When a circuit breaker opens, an oil buffer brakes its main shaft, and a stand must hold that buffer upright on the steel floor of the drive box. Measured from the buffer's axis and the floor's upper face, the M25 x 1.5 threaded body comes up through a 29 mm hole in the floor, a 35 mm stop sleeve screwed onto it bears, through shim rings of 0.5 to 4 mm, on a seat 56 mm up, and a partition stands 34 mm to one side. The springs release about 3 x 1975 N x 0.0033 m + 2 x 370 N x 0.03 m = 42 J, which the buffer takes over 7 mm, so it pushes down with 42/0.007 = 6000 N on average, 25,000 times, in each of the 2,000 breakers made a year.

The push of 6000 N goes straight down, so I put a leg on each side of the buffer and join them by a crown. One strip of 5 mm mild steel S235 makes this bridge with two bends. It is welded to the floor and powder-coated with it, its thread masked.

The bridge is 56 mm wide and 60 long. Its legs are 46 mm apart inside, which leaves 8.5 mm on each side of the floor's hole, and outside they clear the partition by 6 mm.

The crown is tapped M25 x 1.5. Its 5 mm give only 3.3 turns, but the sleeve also bears on the crown's face and passes the push on there. The shims make up for the height that welding leaves, so the seat needs no machining afterwards. How far the crown bends under the shock is still to be tested.

The model, in build123d:

```python
"""Buffer stand."""

from math import atan2, cos, degrees, radians, sin
from build123d import *

O = (0, 0)


def polar(centre, radius, angle):
    return (centre[0] + radius * cos(radians(angle)), centre[1] + radius * sin(radians(angle)))


def heading(a, b):
    return degrees(atan2(b[1] - a[1], b[0] - a[0]))


SHEET = 4
STAND, STAND_T = (56, 60), 5
BUFFER_D = 25
STAND_TOP = 60


def outline(*corners, plane=Plane.XY):
    """A closed outline; a third number rounds that corner."""
    points = [c[:2] for c in corners]
    area = sum(a[0] * b[1] - b[0] * a[1] for a, b in zip(points, points[1:] + points[:1]))
    with BuildSketch() as sketch:
        Polygon(*(points if area > 0 else points[::-1]), align=None)
        for u, v, radius in (c for c in corners if len(c) == 3):
            fillet(sketch.vertices().sort_by_distance((u, v, 0))[0], radius)
    return plane * sketch.sketch


def folded(line, t, radius, plane=Plane.XY):
    """Section of bent sheet; the metal lies to the left of the line."""
    ways = [heading(a, b) for a, b in zip(line, line[1:])]
    near, far = [line[0]], [polar(line[0], t, ways[0] + 90)]
    for corner, before, after in zip(line[1:], ways, ways[1:]):
        turn = (after - before + 180) % 360 - 180
        near.append((*corner, radius + t * (turn > 0)))
        far.append((*polar(corner, t / cos(radians(turn / 2)), before + turn / 2 + 90), radius + t * (turn < 0)))
    return outline(*near, line[-1], polar(line[-1], t, ways[-1] + 90), *far[::-1], plane=plane)


def holes(d, *places, depth=None, plane=Plane.XY):
    """Holes in the piece that is being built, square to the plane."""
    with Locations(plane), Locations(*places):
        Hole(d / 2, depth)


half, high = STAND[0] / 2, STAND_TOP - SHEET
with BuildPart() as stand:
    extrude(folded([(half, 0), (half, high), (-half, high), (-half, 0)], STAND_T, STAND_T, Plane.XZ), STAND[1] / 2, both=True)
    holes(BUFFER_D, O)

result = stand.part
```
